The first turning housing of a robot arm holds the base drive upright and carries the shoulder on its side, with up to 1,200 N m of torque. Heights are from its lower face. From below it takes a drive stack 155 mm in diameter, which it must centre. The stack seats at 93 mm and is held by sixteen M8 on a 138 mm circle and two 8 mm dowels at 90° and 315°, counted anticlockwise from the shoulder's side as seen from above; its 121 mm motor case goes on upward. A 180 mm cap closes the top on a plane tilted 30°, which crosses the axis at 148 mm and is highest toward the shoulder. The shoulder's spigot, 158 mm in diameter and 26 long, enters sideways at 92 mm, with its root 140 mm from the axis. It has sixteen radial M8 threads and, at its lowest point, an 8 mm dowel, all at mid-length. Wires pass from above the drive to the spigot. Splashes occur; 300 a year.

At 300 a year a pattern and one core pay, and a die-casting tool doesn't. So this is a sand casting in A356, brought to T6, with every seat milled afterwards.

The barrel is 180 mm outside, to match the cap. Its bore is 155.01 mm and runs 93 mm up to a ring 17 mm thick, which takes the stack's threads and lets the motor case through. Opposite the shoulder the tilted rim cuts into the ring's top; the two threads there keep at least 13.6 mm, 1.7 times their diameter. The bore leaves 12.5 mm of wall round the gear, and 7 mm where the port joins, which keeps it round; above the ring 7 mm is enough.

The side port is 176 mm across, so its top, at 180 mm, stays below the tilted rim, which is 200 mm high there. Inside, the port opens into the barrel only above the ring. The wires get through, and the wall round the gear stays whole.

Sixteen countersunk holes let radial screws draw the socket onto the spigot. At 1,200 N m each takes about 950 N. The dowel's slot is open at the mouth, so the shoulder pulls straight out. A shallow step, 24 mm wide, takes a band that covers the screws.

The part in CadQuery (millimetres):

```python
"""Base housing."""

import math
import cadquery as cq

SUNK_HEAD, SUNK_BELOW = 2.24, 0.5  # ISO 10642: head across, in diameters; depth of its top under the face
LEAD_IN = 0.5
CENTRING = 0.01  # H6/h6: a housing's bore lies this much over the gear's size, and the parts that it centres this much under

# z runs from the housing's output face toward the cap; the side port lies toward +x
d = 180  # housing and cap
wall = 7
rim = 148  # where the slanted rim crosses the axis
slant = 30
top = 207  # of the cap
gear_d = 155
gear_screw, gear_screw_count, gear_circle = 8, 16, 138
gear_dowel = 8
radial_screw, radial_clearance, radial_count = 8, 9, 16
radial_dowel = 8
seal, roller, spacer, spline = 6, 20, 38, 19  # widths
plate = 4  # flanges of shield and motor case
ledge = 17  # the housing's tapped ring
case_d = 121

GEAR_DOWEL_ANGLES, GEAR_DOWEL_PLAY, SLOT_PLAY = (90, 315), 0.1, 0.05
BAND = 0.46

port_z = 92
port_d = 176
port_x = 140  # the port's end face
socket, socket_depth = 158, 26
band = 24
PORT_BLEND = 5

gear_bore = gear_d + CENTRING
ledge_z = seal + 2 + roller + spacer + spline + 2 * plate
behind = ledge_z + ledge
inside = d - 2 * wall
neck = case_d + 1
throat = socket - 6


def polar(r, a):
    return (r * math.cos(math.radians(a)), r * math.sin(math.radians(a)))


# Half section of the barrel, on the side away from the port
section = cq.Plane(origin=(0, 0, 0), xDir=(-1, 0, 0), normal=(0, 1, 0))
# The middle of the port's end face, z pointing out
port = cq.Plane(origin=(port_x, 0, port_z), xDir=(0, 0, 1), normal=(1, 0, 0))

# Barrel and port, blended, before the rim is cut
housing = (
    cq.Workplane(section)
    .rect(d / 2, top, centered=False)
    .revolve(360, (0, 0), (0, 1))
    .union(cq.Workplane(port).circle(port_d / 2).extrude(-port_x))
    .edges("%BSPLINE")
    .fillet(min(PORT_BLEND, port_z - port_d / 2 - 1))
)

# Slanted rim
a = math.radians(slant)
rim_plane = cq.Plane(
    origin=(0, 0, rim),
    xDir=(math.cos(a), 0, math.sin(a)),
    normal=(-math.sin(a), 0, math.cos(a)),
)
housing = housing.cut(cq.Workplane(rim_plane).rect(600, 600).extrude(200))

# The hollow of the port: throat and socket, stopping at the barrel's wall below the ledge's top
core = (
    cq.Workplane(section)
    .moveTo(0, -1)
    .rect(gear_d / 2 + wall, behind + 1, centered=False)
    .revolve(360, (0, 0), (0, 1))
)
port_room = (
    cq.Workplane("XZ", origin=(port_x, 0, port_z))
    .polyline([
        (-port_x, 0),
        (-port_x, throat / 2),
        (-socket_depth, throat / 2),
        (-socket_depth, socket / 2),
        (-LEAD_IN, socket / 2),
        (LEAD_IN, socket / 2 + 2 * LEAD_IN),
        (LEAD_IN, 0),
    ])
    .close()
    .revolve(360, (0, 0), (1, 0))
    .cut(core)
)

# The hollow of the barrel
barrel_room = (
    cq.Workplane(section)
    .polyline([
        (0, -LEAD_IN),
        (gear_bore / 2 + 2 * LEAD_IN, -LEAD_IN),
        (gear_bore / 2, LEAD_IN),
        (gear_bore / 2, ledge_z),
        (neck / 2, ledge_z),
        (neck / 2, behind),
        (inside / 2 - 3, behind),
        (inside / 2, behind + 3),
        (inside / 2, top + 1),
        (0, top + 1),
    ])
    .close()
    .revolve(360, (0, 0), (0, 1))
)
housing = housing.cut(port_room.union(barrel_room))

# Groove for the band over the port's screws
housing = housing.cut(
    cq.Workplane(port)
    .workplane(offset=1)
    .circle(port_d / 2 + 1)
    .circle(port_d / 2 - BAND)
    .extrude(-band - 1)
)

# The open slot in the socket's mouth. The spigot's one dowel slides into it, and only clocks the coupling.
slot_depth = (socket_depth + radial_dowel) / 2 + 0.5
housing = housing.cut(
    cq.Workplane(port)
    .workplane(offset=1)
    .center(-(port_d + socket) / 4, 0)
    .rect((port_d - socket) / 2 + 2, radial_dowel + SLOT_PLAY)
    .extrude(-slot_depth - 1)
)

# Ledge holes; threads are plain, at the major diameter
ledge_plane = cq.Workplane("XY", origin=(0, 0, ledge_z - 1))
housing = housing.cut(
    ledge_plane
    .polarArray(gear_circle / 2, 180 / gear_screw_count, 360, gear_screw_count)
    .circle(gear_screw / 2)
    .extrude(ledge + 2)
).cut(
    ledge_plane
    .pushPoints([polar(gear_circle / 2, angle) for angle in GEAR_DOWEL_ANGLES])
    .circle((gear_dowel + GEAR_DOWEL_PLAY) / 2)
    .extrude(ledge + 2)
)

# Countersunk radial holes under the band of the socket.
# Their screws draw its wall onto the spigot, and carry the coupling's torque and bending on their cones, without play.
seat = port_d / 2 - BAND
sink = SUNK_HEAD * radial_screw + 2 * SUNK_BELOW
radial_hole = (
    cq.Workplane("XZ", origin=(port_x - socket_depth / 2, 0, port_z))
    .polyline([
        (0, socket / 2 - 1),
        (radial_clearance / 2, socket / 2 - 1),
        (radial_clearance / 2, seat - (sink - radial_clearance) / 2),
        (sink / 2 + 1, seat + 1),
        (0, seat + 1),
    ])
    .close()
    .revolve(360, (0, 0), (0, 1))
)
for k in range(radial_count):
    angle = (k + 0.5) * 360 / radial_count
    housing = housing.cut(radial_hole.rotate((0, 0, port_z), (1, 0, port_z), angle))

result = housing
```
